A linear actuator steers a robot and has an eye at each end. Each eye needs a pivot that stands on a flat plate.

Requirements, measured from the plate's face:
- The eye has a bore of 8 mm, is 8 mm thick and 15 mm across. Its middle must lie 11.5 mm above the face.
- An M5 screw passes through the pivot, square to the plate, with a washer 10 mm across and 1 mm thick over the eye.
- The force is 188 N across the pivot, either way. The eye swings slowly, by up to 12° either way, and must never be clamped.
- Wet air, no regular greasing.
- Four a year, the same at both ends.

The screw has to be tight while the eye stays loose, so the sleeve takes the clamping force and the eye turns on its outside. I turn it from stainless steel 303, which resists the wet and machines well.

A collar 12 mm across and 7.4 mm high lifts the eye to the height asked for. Above it a journal of 7.95 mm, 8.3 mm long, leaves the eye 0.05 mm of play across and 0.3 mm along. The washer sits on the journal's end and can't pinch the eye. The bore is 5.3 mm for the M5 screw.

The bearing pressure is 188 / (7.95 × 8) = 3 MPa, low enough for slow movement without grease. A small chamfer helps the eye on.

The model, in FreeCAD:

```python
"""Actuator sleeve."""

import FreeCAD as App
import Part
from FreeCAD import Vector

EYE_BORE = 8
SLEEVE_COLLAR, SLEEVE_COLLAR_L, SLEEVE_L, SLEEVE_PLAY, SLEEVE_BORE = 12, 7.4, 8.3, 0.05, 5.3


def half_section(points):
    """A closed outline of (radius, height), to revolve about z."""
    corners = [Vector(r, 0, z) for r, z in points]
    return Part.Face(Part.makePolygon(corners + corners[:1]))


SLEEVE_R, SLEEVE_TOP = (EYE_BORE - SLEEVE_PLAY) / 2, SLEEVE_COLLAR_L + SLEEVE_L
SLEEVE_OUTSIDE = [(SLEEVE_R - 0.3, SLEEVE_TOP), (SLEEVE_R, SLEEVE_TOP - 0.3), (SLEEVE_R, SLEEVE_COLLAR_L), (SLEEVE_COLLAR / 2, SLEEVE_COLLAR_L), (SLEEVE_COLLAR / 2, 0)]


def make_actuator_sleeve():
    """An eye of the steering actuator turns on it."""
    section = half_section([(SLEEVE_BORE / 2, 0), *SLEEVE_OUTSIDE[::-1], (SLEEVE_BORE / 2, SLEEVE_TOP)])
    return section.revolve(Vector(0, 0, 0), Vector(0, 0, 1), 360)


result = make_actuator_sleeve()
Part.show(result)
```
